- Spins 24 capped tubes at 14,800 rpm, with at least 14,000 × g at the inside of every tip. Tubes: body 10.8 mm, 38 mm long below a 13 mm rim.
- Datum, in mm: radius r from the axis, height z above the bench.
- Spindle: a cone of 35° a side, 11.5 across at z 92.5, runs into an 8 mm seat that ends at z 114.5. It centres and drives the rotor.
- Nut: a 16 mm sleeve presses down at z 104 with about 1,000 N; fingers turn its 39 mm knob above z 106.
- Cover: 119.4 across, rests at z 121.5.
- Bowl: wall at r 75, floor at z 70 outside r 54 and z 94 from r 32 to 20, corners rounded. Keep 4 mm clear, since the rotor sways. The motor, inside r 20, sways too and ends at z 92.
- Energy must stay low for the burst guard.
- Lifted out by hand, autoclaved at 121 °C.
- 4,000 a year.

Energy grows steeply with radius, so the tubes stand in two staggered rows of twelve, leaning 25° and 45°. Both rows bring the inside of the tips to about 64 mm: 1,550² × 0.064 / 9.81 = 15,700 × g, within an outer radius of 70.5 mm.

A free aluminium ring of that radius sees 2,810 × (1,550 × 0.0705)² = 34 MPa. I allow three times that at the bores, about 100 MPa, against some 500 MPa yield for forged 7075-T6. That temper is aged near 120 °C, so autoclaving changes it little.

Each 11 mm bore starts in a 13.5 mm spotted seat, where the tube's rim rests all round. The thinnest wall beside a bore is about 2.1 mm.

The cone is too open to wedge. Cone and 8 mm bore are cut in one chucking, so they share an axis. Under the rim the outside narrows from 62.5 to 58 mm radius, where fingers lift it. Drilling and anodising follow, and balancing comes last.

The model, in FreeCAD:

```python
"""Rotor."""

from math import cos, radians, sin, tan

import FreeCAD as App
import Part
from FreeCAD import Vector

COLLAR_D = 11.5
CONE_ANGLE = 35
CONE_Z = 92.5
SEAT_D = 8
RIDGE, LEANS, PLACES = (41.3, 115.8), (25, 45), 12  # the two seat cones meet at the ridge
BORE_D, BORE_DEPTH, RIM_D, SPOT_D, SPOT_DEPTH = 11, 37.5, 13, 13.5, 0.3  # tube 1.5 / 2 ml; its rim lies all round on a spotted seat of 118 degrees
SPOT_EDGE = (SPOT_D - RIM_D) / 2 / tan(radians(59))
MOUTHS = [(RIDGE[0] + way * RIM_D / 2 * cos(radians(a)), RIDGE[1] + way * RIM_D / 2 * sin(radians(a))) for way, a in zip((1, -1), LEANS)]
WEB_LOW, WEB_TOP, LEDGE, ROTOR_TOP, ROTOR_LOW, ROTOR_R, REBATE_R = 98, 104, 121.5, 124.5, 78.5, 70.5, 60
HUB_LOW, HUB_D, RIM_R, WAIST = 93, 18, 62.5, (58, 115.5)  # fingers lift the rotor by the waist under its rim


def slope(degrees):
    return tan(radians(degrees))


def turned(*points):
    """A solid of revolution about z from (radius, height) corners."""
    corners = [Vector(r, 0, z) for r, z in points]
    profile = Part.Face(Part.makePolygon(corners + corners[:1]))
    return profile.revolve(Vector(0, 0, 0), Vector(0, 0, 1), 360)


def on_cone(d):
    return d, CONE_Z + (COLLAR_D - d) / 2 / slope(CONE_ANGLE)


def bore_places():
    """The seat of each tube's rim, z out of the bore."""
    return [App.Placement(Vector(0, 0, 0), App.Rotation(Vector(0, 0, 1), 360 / PLACES * (k + row / 2)))
            * App.Placement(Vector(r, 0, z), App.Rotation(Vector(0, 1, 0), -lean))
            * App.Placement(Vector(0, 0, -SPOT_DEPTH), App.Rotation())
            for row, ((r, z), lean) in enumerate(zip(MOUTHS, LEANS)) for k in range(PLACES)]


ROTOR_DISH = ((REBATE_R, ROTOR_TOP), (REBATE_R, LEDGE), (RIDGE[0] + (LEDGE - RIDGE[1]) / slope(LEANS[0]), LEDGE), RIDGE,
              (RIDGE[0] - (RIDGE[1] - WEB_TOP) / slope(LEANS[1]), WEB_TOP), (SEAT_D / 2, WEB_TOP))
ROTOR_CONE = ((COLLAR_D / 2 - (HUB_LOW - CONE_Z) * slope(CONE_ANGLE), HUB_LOW), (SEAT_D / 2, on_cone(SEAT_D)[1]))
ROTOR_UNDER = ((58, ROTOR_LOW), (38.5, WEB_LOW), (HUB_D / 2, WEB_LOW), (HUB_D / 2, HUB_LOW), *ROTOR_CONE)
ROTOR_FLANK = ((ROTOR_R - 2, ROTOR_LOW), (ROTOR_R, ROTOR_LOW + 2), (ROTOR_R, 90), WAIST, (RIM_R, LEDGE - 1), (RIM_R, ROTOR_TOP - 0.5), (RIM_R - 0.5, ROTOR_TOP))


def make_rotor():
    r, lead = BORE_D / 2, (RIM_D - BORE_D) / 2 / slope(59)
    body = turned(*ROTOR_UNDER[::-1], *ROTOR_FLANK, *ROTOR_DISH)
    bore = turned((0, -BORE_DEPTH - r / slope(59)), (r, -BORE_DEPTH), (r, -lead), (SPOT_D / 2, SPOT_EDGE), (SPOT_D / 2, 2), (0, 2))
    return body.cut([bore.transformed(place.toMatrix()) for place in bore_places()])


result = make_rotor()
Part.show(result)
```
